Inside a drone's rear arm hinge, this piece turns spring force into a snap at the open and the folded position, 178 degrees apart. It slides along a 4 mm pin in a sleeve of 8.5 mm bore that turns with the arm and has two opposite slots, 2.26 mm wide, through its wall of about 0.75 mm. Below, the fixed base has two opposite teeth 1 mm high, with tips 12 degrees wide and flanks of 22 degrees. From the base's face to the bush that backs the springs is 9.7 mm. Disc springs of 8 mm outside and 4.2 mm bore fill the rest; they give 150 N at 7.0 mm length and go flat at 5.6. The open arm stops when the teeth are still 5 degrees up the flanks; the sleeve's slots then stand 5 degrees past the teeth, the way the arm folds. 600,000 a year, greased.

With the teeth 5 degrees up a 22 degree flank, the cam is lifted 0.23 mm. Taking that and 7.0 mm of spring from 9.7 leaves 2.5 mm for the body. On the tooth tips the springs are still 6.2 mm long, clear of flat.

Two opposite notches, 1 mm deep with 12 degree floors, match the teeth. After 175 degrees the teeth drop into the opposite notches, so the folded arm is held too, 3 degrees short of its stop.

Two ears, 2.2 mm wide, reach 4.9 mm radius into the sleeve's slots and carry the torque. They are 2.4 mm tall and run up 1.4 mm beside the springs. The peak of about 0.76 N m puts 83 N on each ear, some 53 MPa on its flank.

Sliding flanks under this load need a hard surface, so it is hardened stainless 420. Metal injection moulding forms notches and ears together. The 8.44 mm body has 0.03 mm of play all round.

The part in CadQuery (millimetres):

```python
"""Rear cam."""

import math
import cadquery as cq

FRONT_FOLD = 108
SLEEVE_BORE = 8.5
CAM_D = SLEEVE_BORE - 0.06
CAM_RISE = 1
CAM_T = 2.5
EAR_W, EAR_R, EAR_LOW, EAR_TOP = 2.2, 4.9, 1.5, 3.9
CAM_FLANK, CAM_TOOTH, CAM_PRELOAD = 22, 12, 5  # degrees: of a flank, of a tooth's tip, and how far up the flank the open arm meets its stop
PIN_D = 4
DISC_D = 8


def polar(r, degrees):
    return r * math.cos(math.radians(degrees)), r * math.sin(math.radians(degrees))


def cam_notch(front):
    """The width of a notch's floor in a sliding cam. A front arm's teeth cross a lobe, and press it on either stop; a rear arm's reach the next notch."""
    return 180 - FRONT_FOLD + CAM_TOOTH - 2 * CAM_PRELOAD if front else CAM_TOOTH


def cam_teeth(width, z):
    """Two opposite teeth that stand on z along y, with helical flanks and tips so many degrees wide."""
    root, tip = [[polar(r, turn) for r, turn in ((1, -half), (12, -half), (12, half), (1, half))]
                 for half in (width / 2 + CAM_FLANK, width / 2)]
    tooth = (
        cq.Workplane("XY", origin=(0, 0, z))
        .polyline(root).close()
        .workplane(offset=CAM_RISE)
        .polyline(tip).close()
        .loft(ruled=True)
    )
    return [tooth.rotate((0, 0, 0), (0, 0, 1), turn) for turn in (90, 270)]


front = False

cam = cq.Workplane("XY").circle(CAM_D / 2).extrude(CAM_T)
for tooth in cam_teeth(cam_notch(front), 0):
    cam = cam.cut(tooth)

ear_plane = cq.Workplane("XY", origin=(0, 0, EAR_LOW))
ears = (
    ear_plane.circle(EAR_R).extrude(EAR_TOP - EAR_LOW)
    .intersect(cq.Workplane("XY").rect(EAR_W, 3 * EAR_R).extrude(EAR_TOP + 1))
)

disc_bore = cq.Workplane("XY", origin=(0, 0, CAM_T)).circle((DISC_D + 0.3) / 2).extrude(6 - CAM_T)
pin_bore = cq.Workplane("XY", origin=(0, 0, -1)).circle((PIN_D + 0.1) / 2).extrude(5)

result = cam.union(ears).cut(disc_bore).cut(pin_bore)
```
